Users of a laboratory lift stage bolt their equipment to this top. Datum: centre of the underside, z up, mm.

- Top at least 150 square, with at least 30 M6 threads on a 25 grid and M4 threads between them.
- Left support plate, 12 thick, at x −70: M6 threads at y 0 and ±57.5; 6 mm dowels, standing 6 proud, at y ±40.
- Right support plate at x 70: M6 threads at y −8.5, 24.5 and 57.5.
- A rim is screwed to the two edges facing ±x: M2.5 at y ±30 and ±62, z 4.
- Load: 30 kg, centred as far out as (50, −50), where no support lies beneath.
- Nothing may stand above the top face, and chips must not fall through the users' threads.
- 200 a year, indoors.

The (50, −50) corner hangs free of the supports, so the top has to be a stiff plate: 6061, 15 mm thick and 165 mm square, milled on both faces.

The support screws at x ±70 take the place of the grid's outer columns. That leaves five columns of seven, 35 M6 threads. Nineteen M4 threads sit on half pitches where the support screws leave room.

All users' threads are blind. The M6 ones are 9 mm deep and drilled to 12, which leaves a 3 mm floor, 1.5 mm under the drill's point, to keep chips out of the mechanism below.

The six support screws are sunk 8.5 mm. Their 6 mm heads end 2.5 mm below the surface, with 6.5 mm of plate beneath them.

The dowels slip into holes of 6.03 mm, so the table comes off and returns to the same place. Edge threads for the rim are only on the two sides that need them.

The model, in CadQuery:

```python
"""Table."""

import cadquery as cq

PITCH = {2.5: 0.45, 3: 0.5, 4: 0.7, 5: 0.8, 6: 1}
CLEAR = {2.5: 2.9, 3: 3.4, 4: 4.8, 5: 5.8, 6: 6.6}  # ISO 273; coarse for M4 and M5
COUNTERBORE = {3: 6.5, 4: 8, 5: 10, 6: 11}
THREAD_DEPTH = {2.5: 5.5, 3: 7, 4: 9.5, 5: 11, 6: 11}
SUNK_D = 2.5
DOWEL_D = 6
DOWEL_IN = 8
DOWEL_SLIP = DOWEL_D + 0.03  # the dowels are pressed into the left support plate, and slip into the table
LEAD_IN, EDGE = 0.5, 0.3
TOP, TABLE_W, TABLE_R = 260, 165, 12
TABLE_T, TABLE_SINK, TABLE_THREAD = 15, 8.5, {6: 9, 4: 8}
UNDER = TOP - TABLE_T
GRID = 25
M6_HOLES = [(i * GRID, j * GRID) for i in range(-2, 3) for j in range(-3, 4)]
M4_HOLES = [(i * k * GRID, j * k * GRID) for k in (0.5, 1.5, 2.5) for i in (-1, 1) for j in (-1, 1)]
M4_HOLES += [(0, k * GRID) for k in (-2.5, -1.5, 1.5, 2.5)] + [(k * GRID, 0) for k in (-1.5, 1.5, 2.5)]
CARRIAGE_X = 70
WIDE_BOLTS, NARROW_BOLTS = (-57.5, 0, 57.5), (-8.5, 24.5, 57.5)
TABLE_DOWELS = (-40, 40)  # in the left support plate
TABLE_BOLTS = [(-CARRIAGE_X, y) for y in WIDE_BOLTS] + [(CARRIAGE_X, y) for y in NARROW_BOLTS]
RIM_SCREW_Y = (-62, -30, 30, 62)
SHROUD_SCREW_Z = 249


def tapped(body, face, places, d, depth=None):
    """Blind threads, drilled three pitches deeper."""
    depth = depth or THREAD_DEPTH[d]
    for diameter, length in ((d, depth), (d - PITCH[d], depth + 3 * PITCH[d])):
        body = body.copyWorkplane(face).pushPoints(places).hole(diameter, length)
    return body


table = (
    cq.Workplane("XY")
    .box(TABLE_W, TABLE_W, TABLE_T, centered=(True, True, False))
    .edges("|Z")
    .fillet(TABLE_R)
    .faces(">Z")
    .edges()
    .chamfer(EDGE)
)

top = cq.Workplane("XY", origin=(0, 0, TABLE_T))
for d, holes in ((6, M6_HOLES), (4, M4_HOLES)):
    table = tapped(table, top, holes, d, TABLE_THREAD[d])
table = table.copyWorkplane(top).pushPoints(TABLE_BOLTS).cboreHole(CLEAR[6], COUNTERBORE[6], TABLE_SINK)

# seen from below, x and y change places
table = (
    table.copyWorkplane(cq.Workplane("YX"))
    .pushPoints([(y, -CARRIAGE_X) for y in TABLE_DOWELS])
    .cskHole(DOWEL_SLIP, DOWEL_SLIP + 2 * LEAD_IN, 90, DOWEL_IN)
)

for side in (1, -1):
    rim = cq.Workplane(
        cq.Plane(origin=(side * TABLE_W / 2, 0, SHROUD_SCREW_Z - UNDER), xDir=(0, 1, 0), normal=(side, 0, 0))
    )
    table = tapped(table, rim, [(y, 0) for y in RIM_SCREW_Y], SUNK_D)

result = table
```
